- Carries a desktop robot arm above its control box and ties the base drive to the arm's bearing.
- Datum: the arm's vertical axis; x across, y rearward.
- Below: four feet, M4 screws from above, 244 × 210 about (0, 23).
- Above, all M4 from the top: bearing ring, four on radius 93.5 at 45°; motor bracket, 124 × 34 about (0, 126.6); sensor post (±12.5, −33); stop pivot (0, −35); belt idlers (±16, 108).
- Cable loom: rises through an opening 24 × 66, long in y, about (0, 17); the 10 mm loom is tied beneath at (0, 148).
- Load: 9 kg in all, and 15 N m tipping from the stretched arm.
- Room: the box top, x ±157, y −124 to 161.
- Paint mist; 200 a year.

Thirteen screws come from above and nothing can be reached below once the plate is on its box, so the plate itself must hold the threads. At 6 mm, an M4 thread gets 1.5 diameters of aluminium. That also settles strength: across the axis 200 mm of width remains, and (15,000 + 90 × 210 / 4) / (200 × 6² / 6) = 16 MPa, far below what 6061-T6 bears.

The outline, 296 × 266 mm with 14 mm corners, stays inside the box top. A laser cuts it together with the loom's slot and two 80 × 36 mm windows, which take out 84 g. The screw holes are drilled and tapped in a jig, since their places set the belt's run.

The feet's screws are countersunk flush. Two 4.5 mm holes, 12 mm apart, take the loom's tie, and two more at the rear left are spare. Black anodising resists the paint mist; the threads are masked.

The part in build123d (millimetres):

```python
"""Base plate."""

import math
from typing import NamedTuple
from build123d import *

CUT = Mode.SUBTRACT
Z = Vector(0, 0, 1)
STANDING, HANGING = (Align.CENTER, Align.CENTER, Align.MIN), (Align.CENTER, Align.CENTER, Align.MAX)
BOTH = (-1, 1)
BASE_TURN = -14


def circle_of(radius, count=4, first=45, centre=(0, 0)):
    turns = [math.radians(first + 360 * k / count) for k in range(count)]
    return [(centre[0] + radius * math.cos(a), centre[1] + radius * math.sin(a)) for a in turns]


def corners_of(wide, high, centre=(0, 0)):
    return [(centre[0] + i * wide / 2, centre[1] + j * high / 2) for i in BOTH for j in BOTH]


def at_z(z, spots):
    return [(x, y, z) for x, y in spots]


CAP, BUTTON, SUNK = "ISO4762", "ISO7380", "ISO10642"
HEADS = {CAP: {3: (5.5, 3, 2.5), 4: (7, 4, 3)}, BUTTON: {3: (5.7, 1.65, 2), 4: (7.6, 2.2, 2.5)}, SUNK: {3: (6.72, 1.86, 2), 4: (8.96, 2.48, 2.5)}}  # diameter, height, key
CLEARANCE = {3: 3.4, 4: 4.5}
THICK_WASHER = (4.3, 12, 1.6)
BEARINGS = {6805: (25, 37, 7, 28.8), 6803: (17, 26, 5, 19.9), 608: (8, 22, 7, 12.5), 698: (8, 19, 6, 11.5), 688: (8, 16, 5, 10.6), 685: (5, 11, 5, 6.9), 624: (4, 13, 5, 6.9)}  # bore, outside, width, over the inner ring


class Screws(NamedTuple):
    """A set of like screws. They cross the joint face at the points, point along way, and have their heads grip behind it."""
    kind: str
    d: int
    length: int
    grip: float
    way: Vector
    points: list

    def places(self, back=0):
        return [Plane(Vector(p) - self.way * back, z_dir=-self.way).location for p in self.points]


class Tooth(NamedTuple):
    name: str
    pitch: float
    land: float  # from the pitch line to the pulley's rim
    back: float
    high: float
    root: float
    tip: float

    def radius(self, teeth):
        return teeth * self.pitch / math.tau


T5 = Tooth("T5", 5, 0.42, 0.58, 1.2, 2.65, 1.8)
IDLER_BEND = BEARINGS[698][1] / 2 + T5.back


class Belt(NamedTuple):
    """An endless belt in a plane. Wheels are (x, y, pitch radius), anticlockwise; an idler on its back has a negative radius. A groove of the first wheel lies at phase."""
    form: Tooth
    wide: float
    plane: Plane
    wheels: list
    phase: float = 0

    def wraps(self):
        """For each wheel: the normal where the belt runs on, the angle of wrap, and the free span that follows."""
        normals, spans = [], []
        for (x0, y0, r0), (x1, y1, r1) in zip(self.wheels, self.wheels[1:] + self.wheels[:1]):
            apart = math.hypot(x1 - x0, y1 - y0)
            normals.append(math.atan2(y1 - y0, x1 - x0) - math.acos((r0 - r1) / apart))
            spans.append(math.sqrt(apart**2 - (r0 - r1) ** 2))
        return [(normals[k - 1], (normals[k] - normals[k - 1]) % math.copysign(math.tau, wheel[2]), spans[k]) for k, wheel in enumerate(self.wheels)]

    def length(self, wheels=None):
        return sum(wheel[2] * wrap + span for wheel, (_, wrap, span) in list(zip(self.wheels, self.wraps()))[:wheels])

    def teeth(self):
        """How far along the pitch line each tooth lies."""
        count = round(self.length() / self.form.pitch)
        first = (math.radians(self.phase) - self.wraps()[0][0]) * self.wheels[0][2] % self.form.pitch
        return [first + k * self.length() / count for k in range(count)]

    def point(self, along, out):
        along %= self.length()
        for (x, y, r), (start, wrap, span) in zip(self.wheels, self.wraps()):
            if along <= r * wrap + span + 1e-9:
                a, run = start + min(along, r * wrap) / r, max(along - r * wrap, 0)
                return x + (r + out) * math.cos(a) - run * math.sin(a), y + (r + out) * math.sin(a) + run * math.cos(a)
            along -= r * wrap + span

    def turn(self, k):
        """The angle at which wheel k meshes."""
        if k == 0:
            return self.phase
        on = min(s for s in self.teeth() if s >= self.length(k)) - self.length(k)
        return math.degrees(self.wraps()[k][0] + on / self.wheels[k][2])

    def seat(self, k, flip=False):
        """The place of pulley k, its hub along the plane's normal or against it."""
        return self.plane.location * Pos(*self.wheels[k][:2]) * Rot(0, 0, self.turn(k)) * Rot(180 * flip, 0, 0)


def tensioned(belt_at, length, slack, tight):
    """The belt with its motor or idler moved from slack toward tight until it has its stock length."""
    for _ in range(30):
        middle = (slack + tight) / 2
        slack, tight = (middle, tight) if belt_at(middle).length() < length else (slack, middle)
    return belt_at(round(middle, 2))


PLATE_SIZE, PLATE_Y, PLATE_UNDER = (296, 266, 6), 23, 150
PLATE_TOP = PLATE_UNDER + PLATE_SIZE[2]
PLATE_FEET, SPARE_HOLES = corners_of(244, 210, (0, PLATE_Y)), [(-120, 145), (-134, 116)]
LOOM_SLOT, LOOM_SLOT_Y, LOOM_D, TIE_Y = (24, 66), 17, 10, 148
TIE_HOLES = [(s * (LOOM_D / 2 + 1), TIE_Y) for s in BOTH]
PLATE_WINDOWS, PLATE_WINDOW = [(s * 43, 0) for s in BOTH], (36, 80)  # under the column
RING_THICK = 9
RING_SCREWS = Screws(SUNK, 4, 20, 5 + RING_THICK, -Z, at_z(PLATE_TOP, circle_of(93.5)))
J1_TEETH, J1_BELT_Z = (108, 12), 180
J1_IDLERS_AT = [(16, 108), (-16, 108)]
J1_BELT = tensioned(lambda y: Belt(T5, 10, Plane.XY.offset(J1_BELT_Z), [(0, 0, T5.radius(J1_TEETH[0])), (*J1_IDLERS_AT[0], -IDLER_BEND), (0, y, T5.radius(J1_TEETH[1])), (*J1_IDLERS_AT[1], -IDLER_BEND)], BASE_TURN), 620, 120, 140)
J1_MOTOR_AT = J1_BELT.wheels[2][:2]
BRACKET_SHEET = 2.5
BRACKET_SLOTS = corners_of(124, 34)
BRACKET_SCREWS = Screws(BUTTON, 4, 8, BRACKET_SHEET, -Z, [(x, J1_MOTOR_AT[1] + y, PLATE_TOP) for x, y in BRACKET_SLOTS])
TOGGLE_AT = (0, -35)
TOGGLE_SLEEVE = 16
POST_SCREWS = Screws(BUTTON, 4, 8, 3, -Z, [(s * 12.5, -33, PLATE_TOP) for s in BOTH])
TOGGLE_SCREW = Screws(BUTTON, 4, 25, TOGGLE_SLEEVE + THICK_WASHER[2], -Z, at_z(PLATE_TOP, [TOGGLE_AT]))
PLATE_THREADS = [p[:2] for screws in (RING_SCREWS, BRACKET_SCREWS, POST_SCREWS, TOGGLE_SCREW) for p in screws.points] + J1_IDLERS_AT


def facing(point, way, along=None):
    return Plane(point, x_dir=along, z_dir=way).location


def rods(d, long, way, points, mode):
    with Locations(*[facing(p, way * math.copysign(1, long)) for p in points]):
        Cylinder(d / 2, abs(long), align=STANDING, mode=mode)


def round_z(d, z0, z1, spots=((0, 0),), mode=Mode.ADD):
    rods(d, z1 - z0, Z, at_z(z0, spots), mode)


def slot(long, wide, spots, turn=0):
    with BuildSketch() as shape:
        with Locations(*spots):
            SlotOverall(long, wide, rotation=turn)
    return shape.sketch


def screw_holes(screws, sink=0):
    """Clearance holes, with a countersink, or a counterbore that runs sink back from the head's seat."""
    head, high, _ = HEADS[screws.kind][screws.d]
    with Locations(*screws.places(screws.grip)):
        Cylinder(CLEARANCE[screws.d] / 2, screws.grip, align=HANGING, mode=CUT)
        if screws.kind == SUNK:
            Cone(screws.d / 2, head / 2, high, align=HANGING, mode=CUT)
        if sink:
            Cylinder(head / 2 + 0.4, sink, align=STANDING, mode=CUT)


def base_plate_outline():
    with BuildSketch() as shape:
        with Locations((0, PLATE_Y)):
            RectangleRounded(*PLATE_SIZE[:2], 14)
        add(slot(LOOM_SLOT[1], LOOM_SLOT[0], [(0, LOOM_SLOT_Y)], 90), mode=CUT)
        add(slot(PLATE_WINDOW[1], PLATE_WINDOW[0], PLATE_WINDOWS, 90), mode=CUT)
    return shape.sketch


with BuildPart() as plate:
    extrude(base_plate_outline(), amount=PLATE_SIZE[2])
    round_z(4, 0, PLATE_SIZE[2], PLATE_THREADS, CUT)
    round_z(CLEARANCE[4], 0, PLATE_SIZE[2], SPARE_HOLES + TIE_HOLES, CUT)
    screw_holes(Screws(SUNK, 4, 25, PLATE_SIZE[2], -Z, at_z(0, PLATE_FEET)))

result = plate.part
```
